The hub of a six-rotor drone is two plates 57 mm apart. This is the lower one. Datum: its centre; x to the side, y rearward. All screws are M3.
- Six arm clamps, at 30° and every 60° on, each on four 6 mm posts: 103 and 122 mm out along the arm's line, 14.5 mm either side of it.
- Two leg brackets below: x ±102.1 and ±118.1, y ±14.5. Struts tie the inner pair to the upper plate.
- A deck hangs from radius 114 at 60°, 120°, 240° and 300°; a 14 mm radio foot stands on one of these.
- Circuit board: (±22.5, ±22.5) and (36, -64). Leads drop through the middle.
- Video transmitter below: radii 105 and 119 at 30°.
- Hard landing: 185 N and about 18 N·m from each leg, shared with the upper plate.
- Rain must run off. Mass counts.
- 200 a year.

The load enters at the rim, from arms and legs; the middle only carries boards. So the plate is a wheel: a loaded outer ring, six 5 mm spokes and a small inner ring under the board's posts.

It is milled from 3 mm 7075-T6, whose high yield suits the landing moment. The outer ring is pocketed from above to a 1 mm floor. Full thickness stays in a 2 mm rim, in 7 mm ribs under the rows of 6 mm posts, and in 15 mm seats at the deck's screws, enough for the 14 mm radio foot. The pockets open into the windows between the spokes, so water drains.

The hexagon's side edge lies at x = 119.1, which would cut through the outer leg holes at 118.1. An ear on each side moves the edge out to 127.1 mm. The 56 mm eye passes the leads.

The part in FreeCAD (millimetres):

```python
"""Lower plate."""

import math
import FreeCAD as App
import Part
from FreeCAD import Vector

ARMS = [270, 330, 30, 90, 150, 210]  # rotor 1 is the front one; 1, 3 and 5 turn clockwise
CLEAR = {2: 2.4, 2.5: 2.9, 3: 3.4, 4: 4.5}
LOWER_T = 3
UPPER_Z = 348
CLAMP_H = 32
ARM_POST = 25
LOWER_Z = UPPER_Z - CLAMP_H - ARM_POST - LOWER_T
HUB_R, HUB_HALF, LOBE_AT, LOBE_R, PLATE_CORNER = 126, 20, 114, 11, 4
LOBES = [300, 60, 120, 240]
HUB_WINDOW_FROM, HUB_WINDOW_TO, HUB_EYE, SPOKE_W, POWER_SEAT = 35.5, 98, 56, 5, 9  # the lower plate is a wheel, whose middle carries the boards
POCKET_FROM, POCKET_FLOOR, POCKET_RIM, POCKET_CORNER = 86, 1, 2, 2.2  # its ring is pocketed from above, and drains into the windows
POST_RIB, LOBE_SEAT = 7, 15  # it keeps its full thickness under every post, nut and screw head
LEG_EAR, LEG_EAR_SLOPE = (80, 12, 11), 35  # length, height, and its middle outside the leg's axis
EDGE_SLOT, EDGE_SLOT_AT = (18, 5), (109, 24)
CLAMP_IN = 100
CLAMP_HOLES = [(x, y) for x in (3, 22) for y in (-14.5, 14.5)]
STACK_HOLES = [(x, y) for x in (-22.5, 22.5) for y in (-22.5, 22.5)]  # 45 mm square, M3
POWER_PROP = (36, -64)
VIDEO_AT = 112
VIDEO_SCREWS = (-7, 7)
LEG_SPLAY = 20
SKID_X = 210
FOOT_D = 27
BRACKET_HOLES = [(x, y) for x in (-8, 8) for y in (-14.5, 14.5)]
BRACKET_X = SKID_X - (LOWER_Z - FOOT_D / 2) * math.tan(math.radians(LEG_SPLAY))
Z = Vector(0, 0, 1)


def polar(r, angle, across=0):
    c, s = math.cos(math.radians(angle)), math.sin(math.radians(angle))
    return (r * c - across * s, r * s + across * c)


def prism(points):
    corners = [Vector(x, y, 0) for x, y in points]
    return Part.Face(Part.makePolygon(corners + corners[:1])).extrude(Z * LOWER_T)


def disc(radius, at):
    """A round boss, whose seam faces the middle of the plate, clear of the corners to be rounded."""
    x, y = at
    boss = Part.makeCylinder(radius, LOWER_T, Vector(-math.hypot(x, y), 0, 0))
    return boss.rotated(Vector(), Z, math.degrees(math.atan2(-y, -x)))


def bar(width, angle, start=0, across=0):
    """A bar that runs outward at an angle."""
    box = Part.makeBox(2 * HUB_R, width, LOWER_T, Vector(start, across - width / 2, 0))
    return box.rotated(Vector(), Z, angle)


def rounded(shape, radius):
    """The solids of a flat shape, with their upright edges rounded."""
    return [s.makeFillet(radius, [e for e in s.Edges if e.BoundBox.ZLength > LOWER_T / 2])
            for s in shape.removeSplitter().Solids]


def edge_slot():
    r = EDGE_SLOT[1] / 2
    h = EDGE_SLOT[0] / 2 - r
    wire = Part.Wire([
        Part.LineSegment(Vector(r, -h, 0), Vector(r, h, 0)).toShape(),
        Part.Arc(Vector(r, h, 0), Vector(0, h + r, 0), Vector(-r, h, 0)).toShape(),
        Part.LineSegment(Vector(-r, h, 0), Vector(-r, -h, 0)).toShape(),
        Part.Arc(Vector(-r, -h, 0), Vector(0, -h - r, 0), Vector(r, -h, 0)).toShape(),
    ])
    return Part.Face(wire).extrude(Z * LOWER_T)


def hub_outline():
    outline = prism([polar(HUB_R, a, side * HUB_HALF) for a in sorted(ARMS) for side in (-1, 1)])
    length, height, out = LEG_EAR
    foot, tip = BRACKET_X + out - height / 2, BRACKET_X + out + height / 2
    tip_half = length / 2 - height / math.tan(math.radians(LEG_EAR_SLOPE))
    ear = prism([(foot, -length / 2), (tip, -tip_half), (tip, tip_half), (foot, length / 2)])
    lobes = [disc(LOBE_R, polar(LOBE_AT, a)) for a in LOBES]
    outline = rounded(outline.multiFuse(lobes + [ear, ear.rotated(Vector(), Z, 180)]), PLATE_CORNER)[0]
    slot = edge_slot()
    for a in LOBES:
        for side in (-1, 1):
            at = Vector(EDGE_SLOT_AT[0], side * EDGE_SLOT_AT[1], 0)
            outline = outline.cut(slot.translated(at).rotated(Vector(), Z, a))
    return outline


CLAMP_SCREWS = [polar(CLAMP_IN + x, a, y) for a in ARMS for x, y in CLAMP_HOLES]
DECK_POSTS = [polar(LOBE_AT, a) for a in LOBES]
LEG_STRUTS, BRACKET_BOLTS = [[(side * (BRACKET_X + x), y) for side in (1, -1) for x, y in row] for row in (BRACKET_HOLES[:2], BRACKET_HOLES[2:])]
VIDEO_HOLES = [polar(VIDEO_AT + x, ARMS[2]) for x in VIDEO_SCREWS]

side_flat, rib_at = polar(HUB_R, -30, HUB_HALF)[0], CLAMP_HOLES[1][1]
spokes = [bar(SPOKE_W, 60 * i) for i in range(len(ARMS))]

plate = hub_outline()

windows = Part.makeCylinder(HUB_WINDOW_TO, LOWER_T)
for land in [Part.makeCylinder(HUB_WINDOW_FROM, LOWER_T)] + spokes + [disc(POWER_SEAT / 2, POWER_PROP)]:
    windows = windows.cut(land)
for window in rounded(windows, PLATE_CORNER):
    plate = plate.cut(window)
plate = plate.cut(Part.makeCylinder(HUB_EYE / 2, LOWER_T))

pocket_r = (side_flat - POCKET_RIM) / math.cos(math.radians(30))
pockets = prism([polar(pocket_r, a) for a in sorted(ARMS)])
lands = [Part.makeCylinder(POCKET_FROM, LOWER_T)]
lands += [bar(2 * rib_at, a, start=HUB_R - POCKET_RIM) for a in ARMS]
lands += spokes
lands += [bar(POST_RIB, a, across=side * rib_at) for a in ARMS + [0, 180] for side in (-1, 1)]
lands += [bar(POST_RIB, ARMS[2])]
lands += [disc(LOBE_SEAT / 2, p) for p in DECK_POSTS]
for land in lands:
    pockets = pockets.cut(land)
for pocket in rounded(pockets, POCKET_CORNER):
    plate = plate.cut(pocket.translated(Vector(0, 0, POCKET_FLOOR)))

for x, y in CLAMP_SCREWS + DECK_POSTS + LEG_STRUTS + BRACKET_BOLTS + STACK_HOLES + [POWER_PROP] + VIDEO_HOLES:
    plate = plate.cut(Part.makeCylinder(CLEAR[3] / 2, LOWER_T, Vector(x, y, 0)))

result = plate.removeSplitter()
Part.show(result)
```
